- Keeps the battery in place under a quadcopter's flat plate, and lets it be changed by hand. 300 a year.
- Datum: x right, y forward, z up from the plate's underside.
- Countersunk M2 screws, heads 3.8 mm, come up from below at (±10, ±10) and (0, -23.8).
- Pack: 24 wide, 45 long, 12 high, its long edges rounded to 2 mm, 28 g, its middle at y -13.5. A 1 mm cushion lies on top of it.
- An 8 x 1.2 mm strap goes round the pack at y 0, through the plate at x ±18.6. It can hold the nose up but not stop the pack sliding.
- The craft lands on the strap, and should stand level.
- Rear propellers, 52 mm, turn about (±32, -53.1, 9), tilted 20° with the inner side low.
- In a crash the pack pushes with 17 N along y.

The strap sits near the pack's nose, so the cradle must hold the tail and stop all sliding. I sinter it in PA12, because a closed hoop under a thin floor needs neither supports nor a mould that way.

The pack's tail goes 7 mm into the hoop, which has an end wall. Its nose then swings up behind a lip and between two cheeks, with 0.3 mm of play at each side and 0.5 at each end. The lip is 15 mm wide and 1.2 thick, and overlaps the pack by 2. At 17 N it sees 17 x 2 / 3.6 = 9 MPa.

The floor is 1.6 mm thick, with countersinks that sink the screw heads flush. The hoop's wall is 1.2 mm, the same as the strap, so the craft stands level on both. The hoop's upper rear edge is bevelled 1.2 x 2 mm, because the rear blades pass just above it.

The model, in CadQuery:

```python
"""Battery cradle. Lies under the plate. A hoop with an end wall takes the pack's tail, a lip and two cheeks its nose, so that the strap only has to keep the nose up"""

import math
import cadquery as cq

POSTS = [(23, 0), (-23, 0), (0, -23.8)]
M2_SINTERED = 2.4
VTX_SQUARE = 20  # 4 x M2 on a 20 mm square
BATTERY, BATTERY_R, STRAP_W, STRAP_T = (24, 45, 12), 2, 8, 1.2
BATTERY_Y = -13.5  # brings the centre of mass within 4 of where the four thrusts balance, y = -9
PACK_FRONT, PACK_REAR = BATTERY_Y + BATTERY[1] / 2, BATTERY_Y - BATTERY[1] / 2
CUSHION, CUSHION_T = [(12, PACK_FRONT + 0.4, 0.5), (12, -13, 2), (7, -27, 1.5)], 1
CRADLE_T, CRADLE_WALL, CRADLE_PLAY, CRADLE_LIP, HOOP_L = 1.6, STRAP_T, (0.3, 0.5), 2, 7.5  # the play is across and along the pack
CRADLE_NOSE, CRADLE_WAIST, CRADLE_WINDOW, HOOP_WINDOW, HOOP_BEVEL, LIP_W = 13, (9, -19), (12, 13, 2), (16, 6, 2), (1.2, 2), 15
PACK_TOP = -CRADLE_T - CUSHION_T
SUNK_D = 3.8
SUNK_RIM = 0.2


def polar(radius, angle, x=0, y=0):
    return x + radius * math.cos(math.radians(angle)), y + radius * math.sin(math.radians(angle))


def whole(half):
    """A symmetric outline from its right half."""
    return [*half, *[(-x, y) for x, y in reversed(half)]]


def at_y(y, z=0):
    return cq.Workplane("XZ", origin=(0, y, z))


VTX_HOLES = [polar(VTX_SQUARE / math.sqrt(2), 45 + 90 * k) for k in range(4)]
SUNK_HOLES = [*VTX_HOLES, POSTS[2]]

inside, floor = BATTERY[0] / 2 + CRADLE_PLAY[0], PACK_TOP - BATTERY[2]
front, rear = PACK_FRONT + CRADLE_PLAY[1], PACK_REAR - CRADLE_PLAY[1]
side, end, mouth, cheek_rear = inside + CRADLE_WALL, rear - CRADLE_WALL, rear + HOOP_L, STRAP_W / 2 + 1

plate = (
    cq.Workplane("XY")
    .polyline(whole([(side, CRADLE_NOSE), (side, CUSHION[1][1]), CRADLE_WAIST, (CRADLE_WAIST[0], rear)]))
    .close()
    .extrude(-CRADLE_T)
    .edges("|Z")
    .edges(cq.selectors.BoxSelector((-side - 1, CRADLE_WAIST[1] - 1, -CRADLE_T), (side + 1, CUSHION[1][1] + 1, 0)))
    .fillet(4)
    .edges("|Z and >Y")
    .fillet(3)
)
hoop = (
    at_y(mouth, (floor - CRADLE_WALL) / 2)
    .rect(2 * side, CRADLE_WALL - floor)
    .extrude(HOOP_L + CRADLE_WALL)
    .edges("|Y and >Z")
    .fillet(CRADLE_T + BATTERY_R)
    .edges("|Y and <Z")
    .fillet(BATTERY_R + CRADLE_WALL)
)
pocket = (
    at_y(mouth, (floor - CRADLE_T) / 2)
    .rect(2 * inside, -CRADLE_T - floor)
    .extrude(HOOP_L)
    .edges("|Y")
    .fillet(BATTERY_R)
)
bevel = (
    cq.Workplane("YZ")
    .polyline([(end, 0), (end + HOOP_BEVEL[0], 0), (end, -HOOP_BEVEL[1])])
    .close()
    .extrude(side, both=True)
)
cradle = plate.union(hoop).cut(pocket).cut(bevel)  # the rear blades pass at 2.3
cradle = cradle.edges(
    cq.selectors.BoxSelector(
        (-inside - 0.1, mouth - 0.1, floor - 0.1),
        (inside + 0.1, mouth + 0.1, 0.1 - CRADLE_T),
        boundingbox=True,
    )
).chamfer(0.3)

lip = cq.Workplane("XY").center(0, front + CRADLE_WALL / 2).rect(LIP_W, CRADLE_WALL).extrude(PACK_TOP - CRADLE_LIP)
cheeks = (
    cq.Workplane("XY")
    .center(0, (cheek_rear + front) / 2)
    .rarray(inside + side, 1, 2, 1)
    .rect(CRADLE_WALL, front - cheek_rear)
    .extrude(PACK_TOP - CRADLE_LIP)
)
hoop_window = (
    at_y(rear, PACK_TOP - BATTERY[2] / 2)
    .rect(*HOOP_WINDOW[:2])
    .extrude(CRADLE_WALL)
    .edges("|Y")
    .fillet(HOOP_WINDOW[2])
)
cradle_window = (
    cq.Workplane("XY")
    .rect(*CRADLE_WINDOW[:2])
    .extrude(-CRADLE_T)
    .edges("|Z")
    .fillet(CRADLE_WINDOW[2])
)
cradle = cradle.union(lip).union(cheeks).cut(hoop_window).cut(cradle_window)

# sunk from below, where the workplane's y points to -Y
underside = cq.Workplane(cq.Plane(origin=(0, 0, -CRADLE_T), xDir=(1, 0, 0), normal=(0, 0, -1)))
result = (
    cradle.copyWorkplane(underside)
    .pushPoints([(x, -y) for x, y in SUNK_HOLES])
    .cskHole(M2_SINTERED, SUNK_D + 2 * SUNK_RIM, 90)
)
```
